- Locates the driven end of a 10 mm ball screw in a small linear axis and takes all of its thrust.
- Datum: x along the screw from the bearing cap's inner face, negative toward the nut; z from the base's floor.
- Screw axis at z 21. The trough is 41 wide, and a carriage passes over at z 37. Its two guide blocks pass beside the bearing block, from z 29 up and 32 apart.
- Two bearings, 6 x 17 x 6 mm, side by side and flush with x 0. The cap must clamp them, not the block; its M3 screws lie on a 20 mm square.
- The floor has 3.4 mm holes at x -6 and -25, y ±7. On the centreline are a 3 mm round dowel hole at x -6 and a slot at x -25.
- A urethane stop ring, 28 mm across, is glued to the end toward the nut.
- Thrust: 362 N continuous, 1090 N peak, both ways.
- Make 60 a year.

Peak thrust acts 21 mm above the floor and tries to tip the block. So the block is long, 30 mm, with two rows of screws. Taken about its far edge, 1090 x 21/24 = 950 N falls on one row, or about 480 N for each M3 screw.

Screws alone should not hold position. The dowel at x -6, directly under the bearings, sits in the round hole and takes the thrust. It bears on 3 x 4.5 mm of aluminium at 80 MPa, well below the yield of 6061. The second dowel, in the slot, only keeps the block straight.

The block is milled from solid, 30 mm wide and 35 mm high, which leaves 2 mm under the carriage and 1 mm beside each of its guide blocks. Its face stands back 0.2 mm from x 0, so the bearings stand proud and the cap grips them. The 17 mm seat ends in a shoulder with a 13.5 mm bore, which supports the outer ring and clears the inner one.

CAD program (OpenSCAD, mm):

```openscad
// Z bearing block. Here z runs from the base's underside, 7 below its floor; x is as in the brief.

$fn = 96;

PITCH = 0.5;  // M3
TAP_DRILL = 2.5;
LEAD_IN = 0.5;
DOWEL_PRESS = 0.02;

floor_z = 7;
axis = 28;
outer = 17;
wide = 6;
cap_holes = 20;
housing = 30;
housing_top = 42;
housing_long = 30;
housing_rows = [-25, -6];
m = 3;
foot_screws = [-7, 7];
foot_screw = 12;
dowel = 10;
CAP_NIP = 0.2;

corner = 1;
eps = 0.01;

// Holes start at z = 0 and go down.
module hole(d, depth) {
    translate([0, 0, -depth]) cylinder(d = d, h = depth + eps);
}

// Blind hole that ends in the drill's point.
module drilled(d, depth) {
    rotate_extrude()
        polygon([[0, eps], [0, -depth - 0.3 * d], [d / 2, -depth], [d / 2, eps]]);
}

// Blind thread, drilled three pitches deeper.
module tapped(m, depth) {
    hole(m, depth);
    drilled(TAP_DRILL, depth + 3 * PITCH);
}

// Blind dowel hole, reamed under size so that an m6 pin is a press fit.
module reamed(d, depth, press = DOWEL_PRESS, deeper = 1.5) {
    hole(d - press, depth);
    drilled(d - 0.2, depth + deeper);
}

// A bore that locates a bearing, nut or pilot, with its lead-in.
module seat(d, depth) {
    rotate_extrude()
        polygon([
            [0, eps], [0, -depth], [d / 2, -depth], [d / 2, -LEAD_IN],
            [d / 2 + LEAD_IN, 0], [d / 2 + LEAD_IN, eps]
        ]);
}

module body() {
    translate([-housing_long, 0, 0])
        rotate([90, 0, 90])
            linear_extrude(housing_long - CAP_NIP)
                translate([-housing / 2 + corner, floor_z + corner])
                    offset(r = corner)
                        square([housing - 2 * corner, housing_top - floor_z - 2 * corner]);
}

difference() {
    body();

    // Foot screws and dowels, from below
    for (x = housing_rows) {
        for (y = foot_screws)
            translate([x, y, floor_z]) rotate([180, 0, 0])
                tapped(m, foot_screw - floor_z + 1.5);
        translate([x, 0, floor_z]) rotate([180, 0, 0])
            reamed(m, dowel / 2);
    }

    // Bearing seat and cap screws, from the +x face
    translate([-CAP_NIP, 0, axis]) rotate([0, 90, 0]) {
        seat(outer, 2 * wide - CAP_NIP);  // H7; the rings stand proud, so that the cap clamps them
        hole(outer - 3.5, housing_long);
        for (a = [-1, 1], b = [-1, 1])
            translate([a * cap_holes / 2, b * cap_holes / 2, 0])
                tapped(3, 6);
    }
}
```
